Inside the turret of a small robot arm, this upright piece carries the pivot of one upper-arm link. Take the turret's turning axis and the top of its floor as datum. The pivot is 15.5 mm ahead and 23.3 mm up; an M3 screw comes through the link, whose face runs 0.3 mm from this piece. Two cross plates, with inner faces 24.5 mm ahead and behind, have openings 7.3 mm high and 3.3 mm wide, centred 4 mm up. The near face of this piece passes 2.7 mm beside the turning axis, over a servo horn 1.5 mm thick with a hub of 7 mm diameter. A plate between the arm's links sweeps everything beyond 21 mm from the pivot, from −10 to 141 degrees. The pivot sees up to 12 N along the link. Yearly need: 500.

Only the pivot needs height, so the wall is a low strip, 9 mm high, that rises to one round hub of 6.5 mm radius. That stays well inside the 21 mm which the arm's plate sweeps.

Tabs 7 mm high at both ends fill the cross plates' openings and end flush with their outer faces. Once the cross plates are fixed, the wall is trapped and needs no screws of its own.

The horn's hub reaches 3.5 mm from the axis and the wall begins at 2.7 mm, so they would collide. A relief 24 mm long and 2.5 mm high bridges the horn with 1 mm to spare.

The piece is laser-cut from 3 mm cast acrylic. The pivot hole is then drilled and tapped M3 in a jig, which leaves a 5 mm ring round the thread. At the hub's foot the wall is about 30 mm wide, so 12 N hardly bends it there. The weakest section is the 6.5 mm left above the relief, just behind the hub. A level pull of 12 N, 19.3 mm above the tabs' middle, tips the wall with 232 N mm. The rear tab holds this with 4.6 N over 50 mm, and so bends that section, 20 mm away, with 4.4 MPa. The link pulls 3.3 mm beside the wall's middle plane, which adds 1.6 MPa. The sum of 6 MPa is less than a tenth of cast acrylic's strength of about 70 MPa.

CAD program (OpenSCAD, mm):

```openscad
// Inner wall. Carries the right link's pivot, and bridges the base horn.
// x runs ahead from the turret's turning axis and y up from the ground: the top of the turret's floor is at y = 99.2. The face next to the axis is at z = 0.

$fn = 96;

T = 3.0;  // cast acrylic
TAB_LEAD = 0.4;  // chamfer that leads a tab in
M3 = 3.0;
POST_L = 30.0;
STUD_L = 6.0;
BOX_H = 23.0;
WHEEL_D = 66.0;
AXLE_Z = WHEEL_D / 2;
LOWER_Z = AXLE_Z - BOX_H / 2 - T;  // undersides of the decks
UPPER_Z = LOWER_Z + T + POST_L;
BASE_Z = UPPER_Z + T + POST_L + STUD_L - T;
HORN_SEAT = 8.7;
HORN_T = 1.5;
SHOULDER = [15.5, 122.5];
HUB_R = 6.5;
FLOOR_Z = BASE_Z + HORN_SEAT;
CROSS_U = 26.0;
CROSS_Z = 103.2;
WALL_TAB = 7.0;
BRIDGE_L = 24.0;

end = CROSS_U - T / 2;
bottom = FLOOR_Z + T;
top = CROSS_Z + 5;

// The hub's arc runs into a hollow arc that sweeps down to the wall's top edge.
HUB_START = 10;
HUB_END = 160;
sweep_foot = [-6, top];
chord = sweep_foot - SHOULDER - polar(HUB_R, HUB_END);
sweep_r = chord * chord / (2 * chord * polar(1, HUB_END));
sweep_centre = SHOULDER + polar(HUB_R + sweep_r, HUB_END);
foot_angle = atan2(sweep_foot.y - sweep_centre.y, sweep_foot.x - sweep_centre.x);

function polar(length, angle) = length * [cos(angle), sin(angle)];

function arc(centre, r, from, to, steps = 48) =
    [for (i = [0:steps]) centre + polar(r, from + (to - from) * i / steps)];

// A strip across a plate, whose two ends stand out as tabs.
module tabs(length, width) {
    hull() {
        square([length - 2 * TAB_LEAD, width], center = true);
        square([length, width - 2 * TAB_LEAD], center = true);
    }
}

module rounded_rectangle(length, width, r) {
    offset(r = r)
        square([length - 2 * r, width - 2 * r], center = true);
}

module outline() {
    polygon(concat(
        arc(SHOULDER, HUB_R, HUB_START, HUB_END),
        // The first point is already the hub's last.
        [for (i = [1:48])
            sweep_centre + polar(sweep_r, HUB_END - 180 + (foot_angle - HUB_END + 180) * i / 48)],
        [[-end, top], [-end, bottom], [end, bottom], [end, top]]
    ));
}

linear_extrude(height = T)
    difference() {
        union() {
            outline();
            translate([0, CROSS_Z])
                tabs(2 * CROSS_U + T, WALL_TAB);
        }
        translate([0, bottom])
            rounded_rectangle(BRIDGE_L, 2 * (HORN_T + 1), T / 2);
        translate(SHOULDER)
            circle(d = M3);
    }
```
